- Front door that carries the controls of a clean-room wafer coater; 30 a year.
- It shuts an opening 620 wide and 825 high with 1.5 mm free all round. A catch stops it 20 mm behind its face. A foam seal 10 mm wide is glued round its flanges, from 3 mm behind the face.
- Places in mm from the opening's middle (right, up):
  - hinge screws M5: −296, at 11 above and below +258 and −258
  - lock tongue: screw head 9 mm across, sunk in the top edge at +220, 11 behind the face
  - six controllers that snap into 1.5 mm sheet, bodies 45 square: up 286, pitch 85, centred
  - panel computer, body 434 x 240: (0, 96), M4 at ±227 and ±100 from there
  - five 16 mm buttons: up −154, pitch 61, centred
  - two 22 mm stop switches: (−205, −154), (229, −154)
  - keyboard flap 500 x 196, with 1.5 mm free round it: (0, −293)
  - M4 weld studs on the back: ±270 at +278 and −122 for the console's cover, ±262.5 at −230 and −350 for the keyboard's well
  - M5 earth stud on the back: (−235, −110)
- The fittings weigh about 13 kg.

Nearly everything here is a hole in the right place, so the door is a laser-cut sheet: all openings are cut in one go, and a change costs only a new file. Thirty a year would never repay a press tool.

The sheet is 1.5 mm DC01, which the controllers' catches need, brushed at its cut edges and powder-coated. The nine studs are separate pieces, welded on before the coating; their threads and the earth stud's flange are masked, so that the earth wire meets bare metal. Folded flanges 20 mm deep make it a pan of 617 x 822 mm. They stiffen it and meet the catch.

The flap's opening, 503 x 199 mm, leaves only 18.5 mm of sheet below it. With the flange that strip becomes an angle, which a flat plate would lack. Between the stop switches and the flap 28 mm remain.

The sheet adds 4 kg, so the upper hinge is pulled with about 17 x 9.81 x 313 / 516 = 100 N, shared by two M5 screws. Only the top flange is drilled for the lock, since this door fits one opening.

The part in CadQuery (millimetres):

```python
"""Control door."""

import cadquery as cq


def grid(dx, dy, about=(0, 0)):
    """The corners of a rectangle dx by dy; two points if one of the sizes is 0."""
    return sorted({(about[0] + i * dx / 2, about[1] + j * dy / 2) for i in (-1, 1) for j in (-1, 1)})


def row(count, pitch, middle=0):
    return [middle + (k - (count - 1) / 2) * pitch for k in range(count)]


CLEAR = {4: 4.5, 5: 5.5}
SUNK_HEAD = 8.96  # across
WIDTH = 1400
FRAME_Z, FRAME_HEIGHT = 110, 1700
POST = 80
OPEN_X = WIDTH / 2 - POST
FRAME_TOP = FRAME_Z + FRAME_HEIGHT
LINTEL_Z = FRAME_TOP - POST
SEAM_Z = 905
SHEET = 1.5
DOOR_DEPTH = 20
DOOR_GAP = 1.5
HINGE_HOLES = (17, 22)
HINGE_OFFSET = 3
HINGES = 516
CATCH_INSET = 90
TONGUE_SCREW_DEPTH, TONGUE_HOLE = 11, 7.2  # behind the door's face; under the countersink
BAY = (OPEN_X, LINTEL_Z - SEAM_Z)
DOOR = (BAY[0] - 2 * DOOR_GAP, BAY[1] - 2 * DOOR_GAP)
CONTROLLERS = [(x, 286) for x in row(6, 85)]
CONTROLLER_HOLE = 45
SCREEN_AT = (0, 96)
SCREEN_HOLE = (436, 242)
SCREEN_SCREWS = (454, 200)
BUTTON_Y = -154
BUTTONS = [(x, BUTTON_Y) for x in row(5, 61)]
EMERGENCY_AT = (-205, BUTTON_Y)
STOP_AT = (229, BUTTON_Y)
FLAP_AT = (0, -293)
FLAP = (500, 196)


def folded(width, length, depth, t=SHEET):
    """Sheet along Y with its outer face on z = 0 and a flange toward -z on either side. The inside radius is t."""
    outer = (
        cq.Workplane("XY")
        .box(width, length, depth, centered=(True, True, False))
        .edges("|Y and >Z")
        .fillet(2 * t)
    )
    inner = (
        cq.Workplane("XY")
        .box(width - 2 * t, length, depth - t, centered=(True, True, False))
        .edges("|Y and >Z")
        .fillet(t)
    )
    return outer.cut(inner).translate((0, 0, -depth))


def pan(size, depth, t=SHEET):
    """A tray with its outer face on z = 0 and four flanges toward -z, notched at the corners."""
    sides = folded(size[0], size[1] - 5 * t, depth, t)
    ends = folded(size[1], size[0] - 5 * t, depth, t).rotate((0, 0, 0), (0, 0, 1), 90)
    return sides.union(ends)


hinge_x = -(BAY[0] / 2 + HINGE_OFFSET) + HINGE_HOLES[0]
hinge_screws = [p for y in (-HINGES / 2, HINGES / 2) for p in grid(0, HINGE_HOLES[1], (hinge_x, y))]

# On the outside of the flange, where the door's seal covers the screw.
tongue_seat = cq.Workplane("ZX", origin=(BAY[0] / 2 - CATCH_INSET, DOOR[1] / 2, -TONGUE_SCREW_DEPTH))

screen = cq.Sketch().rect(*SCREEN_HOLE).vertices().fillet(2).reset()

result = (
    pan(DOOR, DOOR_DEPTH)
    .copyWorkplane(tongue_seat)
    .pushPoints([(0, 0)])
    .cskHole(TONGUE_HOLE, SUNK_HEAD, 90, depth=SHEET)
    .copyWorkplane(cq.Workplane("XY"))
    .pushPoints(hinge_screws)
    .circle(CLEAR[5] / 2)
    .cutBlind(-SHEET)
    .pushPoints(CONTROLLERS)
    .rect(CONTROLLER_HOLE, CONTROLLER_HOLE)
    .cutBlind(-SHEET)
    .pushPoints([SCREEN_AT])
    .placeSketch(screen)
    .cutBlind(-SHEET)
    .pushPoints(grid(*SCREEN_SCREWS, SCREEN_AT))
    .circle(CLEAR[4] / 2)
    .cutBlind(-SHEET)
    .pushPoints(BUTTONS)
    .circle(16.2 / 2)
    .cutBlind(-SHEET)
    .pushPoints([EMERGENCY_AT, STOP_AT])
    .circle(22.3 / 2)
    .cutBlind(-SHEET)
    .pushPoints([FLAP_AT])
    .rect(FLAP[0] + 2 * DOOR_GAP, FLAP[1] + 2 * DOOR_GAP)
    .cutBlind(-SHEET)
)
```
